Design the right-hand steering knuckle of a toy car: it carries a front wheel and turns it left and right.

Datum: where the upright steering axis crosses the wheel's axis; mm.
- The wheel is pressed onto a 5 mm steel pin, which runs through the knuckle and turns in it. The pin's 8 mm head lies 7.2 inboard, and the wheel's hub starts 7.4 outboard.
- Above, a 3 mm plate with a 5.7 mm hole has its underside at +12.5. The knuckle must not drop out of it.
- Below, a boss with a bore of 5.6 to 5.9 mm has its top at -4.95 and is open down to -17.5.
- A 3 mm thick steering rod, its underside at +5.0, has a fore-and-aft slot 5.7 wide. It must push the knuckle at a point 14 behind the datum and 3 inboard, and stay on.
- Swing: 25° one way, 22.7° the other.
- Worst load: 80 N upward on the wheel, 30 outboard.
- 50,000 a year; indoor use, greased at assembly.

The wheel load tips the knuckle with 80 x 30 = 2,400 N mm. The two steering bearings lie about 22 mm apart, so each takes 109 N sideways. I mould the piece in PA6, which is tough and runs well on greased pegs and on steel.

A block 9.4 mm wide and high holds the wheel pin. Round faces, 14 mm apart over both, leave 0.2 mm to the pin's head and 0.4 mm to the hub.

The steering pegs are part of the moulding: 5.4 mm below and 5.5 mm above. The upper one stands on a 7.2 mm boss. Where this leaves the block, 109 x 9.3 = 1,014 N mm gives about 26 MPa, the highest stress I find.

A 3 mm arm carries a third 5.5 mm peg for the rod's slot. This and the upper peg have pilot holes for flanged screws, which keep plate and rod on.

The mould parts through the wheel pin's axis. All pegs point along its pull, and one slide cores the pin's bore.

The part in CadQuery (millimetres):

```python
"""Knuckle right."""

import math
import cadquery as cq

DRAFT = 1.0
PIN_DRAFT = 0.6
PEG = 5.5
PEG_PILOT = 1.85
PLAY = 0.25
LEAD = 0.4  # lead-in chamfer of the pegs
RIGHT = -1
TYRE_D = 95
AXLE_Z = TYRE_D / 2
STEER_ARM = 14
STEER_ARM_IN = 3
FOOT = (-23, 60)  # only the 60 is used here: the height of the upper plate's underside above the ground


def polar(origin, radius, angle):
    return (origin[0] + radius * math.cos(math.radians(angle)), origin[1] + radius * math.sin(math.radians(angle)))


def bearing(a, b):
    return math.degrees(math.atan2(b[1] - a[1], b[0] - a[0]))


def belt(a, b, height):
    """A plate drawn tight round two circles (x, y, radius)."""
    lean = math.degrees(math.acos((a[2] - b[2]) / math.dist(a[:2], b[:2])))
    way = bearing(a, b)
    return (
        cq.Workplane("XY")
        .moveTo(*polar(a, a[2], way + lean))
        .threePointArc(polar(a, a[2], way + 180), polar(a, a[2], way - lean))
        .lineTo(*polar(b, b[2], way - lean))
        .threePointArc(polar(b, b[2], way), polar(b, b[2], way + lean))
        .close()
        .extrude(height)
    )


def pad(at, d, start, end, edge=0.0):
    """A round pad along z, d at the start. It shrinks toward the end by the draft; edge chamfers that end."""
    depth, slope = abs(end - start), math.tan(math.radians(PIN_DRAFT))
    profile = [(0, start), (d / 2, start)]
    if edge:
        profile.append((d / 2 - slope * (depth - edge), end - math.copysign(edge, end - start)))
    profile += [(d / 2 - slope * depth - edge, end), (0, end)]
    return cq.Workplane("XZ", origin=(at[0], at[1], 0)).polyline(profile).close().revolve(360, (0, 0), (0, 1))


def boss(at, d, root, tip, edge=0.0):
    """A round boss, d at the tip and drafted toward the root; cut, it is a cored well, d at the floor."""
    grown = d + 2 * abs(tip - root) * math.tan(math.radians(PIN_DRAFT))
    return pad(at, grown, root, tip, edge)


ORIGIN = (0, 0)
STUB_PIN = dict(d=5, length=40, head_d=8, head_h=1.6)  # its knurl is pressed into the wheel's hub
KNUCKLE_HALF, KNUCKLE_HUB = 7, 4.7  # half its length along the stub pin, and half its height
SPLIT_Z = FOOT[1]
RACK_Z = 52.5
RACK_THICK = 3
WISHBONE_THICK = 3


def make_knuckle(side):
    tie = (-STEER_ARM, -side * STEER_ARM_IN)
    under_wishbone, under_rack = SPLIT_Z - AXLE_Z - PLAY, RACK_Z - AXLE_Z - PLAY
    hub = cq.Sketch().rect(2 * KNUCKLE_HUB, 2 * (KNUCKLE_HALF - 0.4)).vertices().fillet(1)
    knuckle = cq.Workplane("XY").placeSketch(hub).extrude(KNUCKLE_HUB, taper=DRAFT).mirror("XY", union=True)
    knuckle = knuckle.union(cq.Workplane("XZ").circle(7.4 / 2).extrude(KNUCKLE_HALF, both=True))
    knuckle = knuckle.union(belt((-2, 0, 3.4), (*tie, 4), 3))
    knuckle = knuckle.union(boss(ORIGIN, PEG - 0.1, -4, -11, edge=LEAD))
    knuckle = knuckle.cut(boss(ORIGIN, 1.8, -11, -KNUCKLE_HUB - 1.5))
    for at, seat, high in ((ORIGIN, under_wishbone, WISHBONE_THICK + 2 * PLAY), (tie, under_rack, RACK_THICK + 2 * PLAY)):
        knuckle = knuckle.union(boss(at, 7.2, 2, seat))
        knuckle = knuckle.union(boss(at, PEG, seat, seat + high, edge=LEAD))
    knuckle = knuckle.cut(pad(ORIGIN, PEG_PILOT, under_wishbone + WISHBONE_THICK + 2 * PLAY, KNUCKLE_HUB + 0.2))
    knuckle = knuckle.cut(pad(tie, PEG_PILOT, under_rack + RACK_THICK + 2 * PLAY, 0))
    bore = (STUB_PIN["d"] + 0.2) / 2 + 2 * KNUCKLE_HALF * math.tan(math.radians(PIN_DRAFT))
    return knuckle.cut(
        cq.Workplane("XZ", origin=(0, KNUCKLE_HALF, 0)).circle(bore).extrude(2 * KNUCKLE_HALF, taper=PIN_DRAFT)
    )


result = make_knuckle(RIGHT)
```
